- Job: joins one switchable magnet to the pedestal of a robot arm. Three to a pedestal, 900 a year.
- Datum: the steel table is z 0; distances run outward from the arm's axis.
- Magnet: 60 mm wide, 67 mm high, its flat back 80 mm from the axis. Four M6 threads, 12 mm deep, at 13 mm to each side of its middle and at z 30 and 54. M6 x 16 screws come from inside the pedestal.
- The magnet alone must bear on the table.
- Above: the pedestal's top plate, underside z 93, welded on.
- To each side: a 6 mm steel wall, its outer face 66 mm from the axis and turned by 60°, welded on. Its edge meets the part from z 2 to z 72, and slopes away above that.
- Load: when the arm tips with 180 N m, the part lifts with 0.82 kN while the magnet holds down 66 mm further out.
- Dropped onto tables by tired hands.

The lift and the magnet's hold make a moment of 0.82 kN × 66 mm = 54 N m, which tries to open the joint at the top. Taken about the plate's lower edge, each upper screw then pulls with about 0.4 kN, which is little for an M6.

The plate matters more. At 6 mm thick, its section across two screw holes has a modulus of 239 mm³ and alone would reach about 226 MPa, close to the yield of S235. It must not work alone, so it is welded along both sides up to z 72 and along the top, and becomes one wall of a six-sided ring. Above z 72 its sides are free, but it has no holes there: its full width has a modulus of 319 mm³, and would bear even the whole moment at about 170 MPa.

Its width of 53.1 mm brings its inner corners to those of the neighbouring walls and leaves an open V outside for the weld. The magnet reaches 3.4 mm past each side of the plate, so up to z 67 the weld is ground flush with the plate's outer face. The plate runs from z 2 to z 93: the 2 mm below let the magnet sit flat. The four 6.6 mm holes leave play to level the magnets. With 6 mm of plate, the screws enter the magnet by 10 of its 12 mm. A laser cuts it complete.

The part in CadQuery (millimetres):

```python
"""Pedestal magnet plate. Lies flat: y is the height above the table, and z = 0 is the inner face, 74 mm from the arm's axis."""

from math import sqrt
import cadquery as cq

PEDESTAL_H = 103
PEDESTAL_T = 6
PEDESTAL_TOP_T = 10
PEDESTAL_NARROW = 80
PEDESTAL_WIDE = 66
MAGNET_SCREWS = [(y, z) for y in (-13, 13) for z in (30, 54)]
CLEAR = {2.5: 2.9, 3: 3.4, 4: 4.5, 5: 5.5, 6: 6.6, 8: 9}

PEDESTAL_FOOT = 2  # the plates stand clear, so that the magnets bear
PEDESTAL_UNDER = PEDESTAL_H - PEDESTAL_TOP_T
NARROW_W = 2 * (2 * PEDESTAL_WIDE - PEDESTAL_NARROW - PEDESTAL_T) / sqrt(3)  # the plates' inner corners meet

result = (
    cq.Workplane("XY")
    .moveTo(0, (PEDESTAL_FOOT + PEDESTAL_UNDER) / 2)
    .rect(NARROW_W, PEDESTAL_UNDER - PEDESTAL_FOOT)
    .extrude(PEDESTAL_T)
    .faces(">Z")
    .workplane(origin=(0, 0, PEDESTAL_T))
    .pushPoints(MAGNET_SCREWS)
    .hole(CLEAR[6])
)
```
